Two generators, at 13.56 MHz and 430 kHz, share one output stud in a plasma matching box. This part joins the stud to the tuning capacitor and to the 430 kHz lead. It works at up to 3.1 kV peak.

From the centre of the capacitor's end face, x into the capacitor, y up from the base, z away from the rear panel:
- Capacitor: four M4 threads on a 44 mm circle, on the y and z axes; 22.4 A.
- Stud: square end face, 13.9 mm wide, at (18.5, 41, 0), facing down, with an M6 thread.
- 430 kHz lead: an M4 ring terminal at (10.5, 36, -29), screwed on from above through a hole in the bracket once all else is in place; 2.3 A.
- The earthed bracket's underside is at y 51. Keep live metal 8 mm from it.
- The capacitor may be 1.5 mm long or short; the stud does not move.
- Air reaches 60 °C. Make 400 a year.

The stud is fixed and the capacitor's end is not, so the tab under the stud has a slot: 6.6 mm wide for the M6 screw, with 3 mm of travel along the capacitor. Without it a long or short capacitor would be pulled against the stud as the screws are tightened.

The strap is 1.5 mm copper, laser cut, folded and silver plated. RF current stays in the surface, so the 22.4 A path is kept wide: a 56 mm disc on the capacitor and a 20 mm arm and tab to the stud. The 430 kHz branch carries 2.3 A and has a 14 mm tab.

That second tab is pierced for an M4 press nut, because its screw is driven from above with no hand underneath. It lies 5 mm lower than the stud's tab, which gives the screw head room below the bracket. The stud's tab is 10 mm from the bracket.

The model, in build123d:

```python
"""Output strap. The axes are the brief's, but x starts at the disc's outer face, 1.5 mm before the capacitor's end face."""

from build123d import *

X, Y, Z = Vector(1, 0, 0), Vector(0, 1, 0), Vector(0, 0, 1)
MIN = Align.MIN
MAX = Align.MAX
CUT = Mode.SUBTRACT
CLEAR = {2: 2.4, 3: 3.4, 4: 4.5, 5: 5.5, 6: 6.6}
CLINCH_HOLE = {3: 4.2, 4: 5.4, 5: 6.4}
SHEET = 2
LOAD_Z, TUNE_Z = 242, 79
END_X = 54
AXIS_Y = 48
CAP_PCD = 44
CAP_FLOAT = 3  # the slot under the stud takes a capacitor that is 1.5 long or short
END_PLATE = (72, 12)
STRAP, STRAP_DISC, TAB, SMALL_TAB = 1.5, 56, 20, 14
STRAP_X = END_X + END_PLATE[1] / 2
TUBE_WALL = 1
COIL_R = 30
COIL_TAIL = 52
COIL_EYE = 8
COIL = Vector(76, 60, (LOAD_Z + TUNE_Z) / 2)
COIL_IN = COIL + (0, COIL_R, COIL_TAIL - COIL_EYE)
LAP_Y = COIL_IN.Y - TUBE_WALL
OUTPUT = (80, TUNE_Z)
CHOKE_LAP = Vector(72, 84, 50)


def seats(way, level, points):
    """Places that look along way, on the plane square to it at that level."""
    k = [abs(c) for c in way].index(1)
    return [Plane((*p[:k], level, *p[k:]), x_dir=Z if k == 0 else X, z_dir=way).location for p in points]


def block(x, y, z, mode=Mode.ADD):
    with Locations((sum(x) / 2, sum(y) / 2, sum(z) / 2)):
        Box(*(abs(b - a) for a, b in (x, y, z)), mode=mode)


def holes(d, places, depth=SHEET):
    with Locations(*places):
        Hole(d / 2, depth)


def slots(d, travel, places, depth=SHEET):
    with Locations(*places):
        Box(travel, d, 2 * depth, mode=CUT)
        holes(d, [(s, 0) for s in around(travel)], depth)


def fold(edge, out, up, length, height, t):
    """A bend at an inside radius of one thickness, and its leg; edge is the middle of the sharp outside corner."""
    with BuildSketch(Plane(edge, x_dir=out, z_dir=out.cross(up))) as section:
        with Locations((-2 * t, 2 * t)):
            Circle(2 * t)
            Circle(t, mode=CUT)
            Rectangle(2 * t, 2 * t, align=(MIN, MAX), mode=Mode.INTERSECT)
        with Locations((0, 2 * t)):
            Rectangle(t, height - 2 * t, align=(MAX, MIN))
    extrude(section.sketch, length / 2, both=True)


def around(size):
    return -size / 2, size / 2


def pair(centre, span):
    return [(centre[0], centre[1] + s) for s in around(span)]


CAP_HOLD = [(s, 0) for s in around(CAP_PCD)]  # the capacitor's screws on the y axis
CAP_LAP = pair((0, 0), CAP_PCD)  # and those on the z axis


def strap_web(*arms):
    """A disc for a capacitor's end, with rectangular arms given as (y from, y to), (z from, z to)."""
    with BuildSketch(Plane.YZ) as web:
        Circle(STRAP_DISC / 2)
        for y, z in arms:
            with Locations((y[0], z[0])):
                Rectangle(y[1] - y[0], z[1] - z[0], align=MIN)
        with Locations(*CAP_HOLD, *CAP_LAP):
            Circle(CLEAR[4] / 2, mode=CUT)
    extrude(web.sketch, STRAP)


def strap_tab(eye, out, hole, travel=0, wide=TAB):
    """A tab at the end of an arm, folded toward its screw, which has a slot if it needs travel."""
    x, y, z = eye
    back, up = (0, X) if x > 0 else (STRAP, -X)
    block((0, STRAP), (y, y - out.Y * 2 * STRAP), (z - wide / 2, z + wide / 2), CUT)
    fold((back, y, z), out, up, wide, abs(x - back) + 7 + travel / 2, STRAP)
    if travel:
        slots(hole, travel, seats(out, y, [(x, z)]), STRAP)
    else:
        holes(hole, seats(out, y, [(x, z)]), STRAP)


OUTPUT_STRAP_AT = Vector(STRAP_X, AXIS_Y, TUNE_Z)

stud = Vector(OUTPUT[0], LAP_Y, OUTPUT[1]) - OUTPUT_STRAP_AT
choke = CHOKE_LAP - OUTPUT_STRAP_AT
across = [choke.Z + s for s in around(SMALL_TAB)]
with BuildPart() as strap:
    strap_web(((0, stud.Y), around(TAB)), ((0, STRAP_DISC / 2), (across[0], 0)), ((0, choke.Y), across))
    strap_tab(stud, Y, CLEAR[6], CAP_FLOAT)
    strap_tab(choke, Y, CLINCH_HOLE[4], wide=SMALL_TAB)

result = strap.part
```
